This part takes the belt's drive to the main brush of a robot vacuum and forms the brush's driven shaft.

Levels run outward along the brush axis from the belt case's plate.
- Motor: 5,000 rpm, 10-tooth pulley for a 2GT belt, whose flange stops the belt on the inner side. The brush should turn at about 1,400 rpm.
- Belt: 5 mm wide, from 1.6 to 6.6 mm.
- Bearing 686 (6 x 13 x 5 mm), from 0 to 5 mm, in a boss 16.4 mm across and 5 mm high.
- Inward of the plate, a driving dog with a 5.84 mm bore and flats 4.54 mm apart sits from -2.3 to -12 mm. The bore narrows inward by 0.6° a side; its sizes are reckoned at -1 mm, where the shaft's flats begin.
- Room: radius 12.9 mm, up to a cover at 8 mm.
- Torque 0.05 N·m, 0.12 when jammed.
- Fine dust, no lubrication; 100,000 a year.

Speed fixes the teeth: 5,000 / 1,400 is about 3.6, so 36 teeth against 10. There are only 8 mm for bearing and belt, so they cannot stand side by side. I make the pulley a cup, with a 17.6 mm recess that fits over the bearing's boss. The belt then pulls only 1.6 mm from the bearing's mid-plane and hardly tilts it.

Pulley and shaft are one acetal moulding. The shaft is 6.03 mm where it presses into the bearing, and a small shoulder meets the inner ring. Beyond that it has flats 4.6 mm apart, a light press in the dog. At 0.12 N·m the twist there is about 7 MPa.

A single flange, 24.6 mm across, keeps the belt in on the outer side; the motor pulley's flange does the other. A tapered hole down the thick part of the shaft evens out the walls, so that it cools straight.

CAD program (build123d, mm):

```python
"""Pulley and shaft of the main brush (the roller). Outward is +Z, and the belt case's plate, level 0 in the brief, is at z = 72."""

from math import acos, atan2, cos, degrees, hypot, radians, sin, sqrt, tan
from build123d import *

WALL = 2.0
DRAFT = 1.0
RIB_DRAFT = 0.6
COVE = 1.0
TUNNEL_X = (-76.0, 70.0)
PULLEYS = (10, 36)
BELT_PITCH = 2.0
BELT_X = 73.6


def step(point, length, way):
    return (point[0] + length * cos(radians(way)), point[1] + length * sin(radians(way)))


def heading(a, b):
    return degrees(atan2(b[1] - a[1], b[0] - a[0]))


def outline(*points):
    """A closed sketch. (x, y) is a corner, (x, y, r) a rounded one, and (x, y, "arc") lies on an arc between its neighbours."""
    with BuildSketch() as sketch:
        with BuildLine():
            for before, here, after in zip(points[-1:] + points[:-1], points, points[1:] + points[:1]):
                if here[2:] == ("arc",):
                    ThreePointArc(before[:2], here[:2], after[:2])
                elif after[2:] != ("arc",):
                    Line(here[:2], after[:2])
        make_face()
        for x, y, *r in points:
            if r and r != ["arc"]:
                fillet(sketch.vertices().sort_by_distance((x, y, 0))[0], r[0])
    face = sketch.face()
    return face if face.normal_at().Z > 0 else -face


def hull(*circles):
    """The outline round circles ((x, y), r) that are listed anticlockwise."""
    ways = [heading(a, b) - degrees(acos((ra - rb) / hypot(b[0] - a[0], b[1] - a[1]))) for (a, ra), (b, rb) in zip(circles, circles[1:] + circles[:1])]
    points = []
    for (centre, r), come, go in zip(circles, ways[-1:] + ways[:-1], ways):
        points += [step(centre, r, come), (*step(centre, r, come + (go - come) % 360 / 2), "arc"), step(centre, r, go)]
    return outline(*points)


def disc(d):
    return Face(Wire.make_circle(d / 2))


def flared(lump, way, r):
    """A lump that stands on z = 0, with a fillet round its root."""
    base = Solid.extrude(disc(1000), (0, 0, -way))
    whole = base.fuse(lump).solids()[0]
    floor = whole.faces().filter_by(Plane.XY).filter_by_position(Axis.Z, -0.01, 0.01)[0]
    return whole.fillet(r, floor.inner_wires().edges()).cut(base).solids()[0]


def slab(sketch, z0, z1, draft=0, mode=Mode.ADD, at=(Location(),), root=0, end=0):
    """Extrudes a sketch from level z0 to z1, narrowing by the draft, once at each place. root and end are the radii of fillets at z0 and z1."""
    way = 1 if z1 > z0 else -1
    lump = extrude(sketch, abs(z1 - z0), (0, 0, way), mode=Mode.PRIVATE).solids()[0]
    if draft:
        lump = lump.draft(lump.faces().sort_by(Axis.Z)[1:-1], Plane.XY, way * draft)
    if end:
        lump = lump.fillet(end, lump.faces().sort_by(Axis.Z)[::way][-1].edges())
    if root:
        lump = flared(lump, way, root)
    add([place * Pos(0, 0, z0) * lump for place in at], mode=mode)


def posts(points, d, z0, z1, draft=0, mode=Mode.ADD, at=Location()):
    """Round bosses or cored holes, d across at level z0 and narrowing toward z1."""
    with Locations(*[at * Pos(*p, z0) * Rot(0 if z1 > z0 else 180, 0, 0) for p in points]):
        h, base = abs(z1 - z0), (Align.CENTER, Align.CENTER, Align.MIN)
        if draft:
            Cone(d / 2, d / 2 - h * tan(radians(draft)), h, align=base, mode=mode)
        else:
            Cylinder(d / 2, h, align=base, mode=mode)


def holes(points, d, z0, z1, draft=0, at=Location()):
    posts(points, d, z0, z1, draft, Mode.SUBTRACT, at)


O = [(0, 0)]
CUT = Mode.SUBTRACT


def flats(d, across):
    w = sqrt(d**2 - across**2) / 2
    return outline((w, -across / 2), (d / 2, 0, "arc"), (w, across / 2), (-w, across / 2), (-d / 2, 0, "arc"), (-w, -across / 2))


PULLEY_R = [teeth * BELT_PITCH / radians(360) - 0.25 for teeth in PULLEYS]
BELT_PLATE = TUNNEL_X[1] + WALL
BELT_FACE = 81.5
DOG_END = 60.0
DOG_LAND = (62.0, 65.5)


def pulley_teeth(k, z0, z1):
    """2GT teeth: round grooves 0.75 deep."""
    posts(O, 2 * PULLEY_R[k], z0, z1)
    slab(hull(((PULLEY_R[k] - 0.2, 0), 0.55), ((PULLEY_R[k] + 1, 0), 0.65)), z0, z1, mode=CUT, at=[Rot(0, 0, (n + 0.5) * 360 / PULLEYS[k]) for n in range(PULLEYS[k])])


web, face = BELT_PLATE + 5.6, BELT_FACE - 1.8
with BuildPart() as pulley:
    pulley_teeth(1, BELT_X - 0.3, face - 0.9)
    posts(O, 24.6, face - 0.9, face)
    slab(disc(17.6), BELT_X - 0.3, web, DRAFT, CUT, end=COVE)
    slab(disc(8), web, BELT_PLATE + 5, root=0.5)
    posts(O, 6.03, BELT_PLATE + 5, BELT_PLATE - 1)
    slab(flats(5.9, 4.6), BELT_PLATE - 1, DOG_END, RIB_DRAFT)  # the dog is pressed on here
    holes(O, 2.6, face, DOG_LAND[1] + 1, DRAFT)

result = pulley.part
```
